A timber machine's base frame stands on four legs of square tube, 100 × 100 × 5 mm, on a concrete floor. We need the piece between leg and floor.

- The leg stands upright and is cut to length to suit this piece; the frame's underside is 180 mm above the floor.
- Load on one leg: up to 4 kN down. Starting and stopping the timber feed can tug the machine lengthwise with up to 2.6 kN; take it all on one foot.
- The machine must not creep. It is fixed on site with the frame already standing over ready-drilled holes, so everything must be reached from beside the leg, under the frame.
- Indoors, with sawdust and some damp.
- 48 a year.

The foot has to spread 4 kN and give the fixings a place beside the leg. A sawn piece of S235 flat bar, 110 × 200 × 12 mm, does both, and it is painted with the frame. The 110 mm width leaves 5 mm on each side of the leg for a fillet weld. Pressure on the concrete is 4,000 / (110 × 200) = 0.2 MPa.

The length is for two M12 anchors, one before and one behind the leg, in 13.5 mm holes 156 mm apart. Each hole is 28 mm from the leg's face, so a 24 mm washer clears the weld and a socket fits under the frame. The 2.6 kN tug shears two M12 threads with about 15 MPa. The holes are drilled in a jig.

The part in CadQuery (millimetres):

```python
"""Base foot."""

import cadquery as cq

CLEAR = {3: 3.4, 4: 4.5, 5: 5.5, 6: 6.6, 8: 9, 10: 11, 12: 13.5, 16: 17.5}  # ISO 273 medium


def both(size):
    return (-size, size)


BASE_FOOT = (110, 200, 12)
BASE_ANCHORS = both(78)


def make_base_foot():
    return (
        cq.Workplane("XY")
        .box(*BASE_FOOT)
        .faces(">Z")
        .workplane(origin=(0, 0, 0))
        .pushPoints([(0, y) for y in BASE_ANCHORS])
        .hole(CLEAR[12])
    )


result = make_base_foot()
```
